Water at 20 °C, 2 l/min and up to 5 bar runs through this loop to cool a stack of plates in a vacuum trap.

Heights are from the top face of the base that it stands on:
- Both ends sit 1 mm deep in the base, 60 mm apart, in 6.5 mm seats, and are welded there.
- The plates' clamps fit a 6.35 mm tube.
- Slotted plates, slot 67 × 7 mm, are lowered over the whole loop.
- Four rods beside it end at 167 mm. A solid plate in two halves is closed round the legs just above them, so the legs must be straight there.
- The lid's underside is at 199.9 mm.
- Outside: ammonia and hydrogen chloride at about 1 mbar, and 150 °C bakes with the loop drained.

No joint is allowed inside the vacuum. 200 a year.

With no joint allowed, the loop is one length of 316L tube with two bends, chosen for welding and for the chlorides.

A 0.9 mm wall leaves a 4.55 mm bore. Water then runs at 33,300 / 16.3 ≈ 2050 mm/s, and 5 bar stresses the wall to only 0.5 × 4.55 / 1.8 = 1.3 MPa. The wall is there for bending and welding, not for pressure.

The bends have a 25 mm centreline radius, nearly four tube diameters, which keeps the bore open. They lie in one plane, so the loop is 66.35 mm wide and passes the 67 mm slots.

The crown's centreline is at 194 mm. The legs therefore stay straight up to 169 mm, 2 mm above the rods, where the split plate closes round them. The top of the tube reaches 197.2 mm, 2.7 mm under the lid.

The model, in CadQuery:

```python
"""Cooling loop."""

import cadquery as cq

WELD_SEAT = 1
TUBE_D = 6.35
TUBE_WALL = 0.9
LOOP_X, LOOP_H, LOOP_R = 30, 194, 25

path = (
    cq.Workplane("XZ")
    .moveTo(-LOOP_X, -WELD_SEAT)
    .lineTo(-LOOP_X, LOOP_H - LOOP_R)
    .radiusArc((-LOOP_X + LOOP_R, LOOP_H), LOOP_R)
    .lineTo(LOOP_X - LOOP_R, LOOP_H)
    .radiusArc((LOOP_X, LOOP_H - LOOP_R), LOOP_R)
    .lineTo(LOOP_X, -WELD_SEAT)
)

loop = (
    cq.Workplane("XY", origin=(-LOOP_X, 0, -WELD_SEAT))
    .circle(TUBE_D / 2)
    .circle(TUBE_D / 2 - TUBE_WALL)
    .sweep(path)
)

result = loop
```
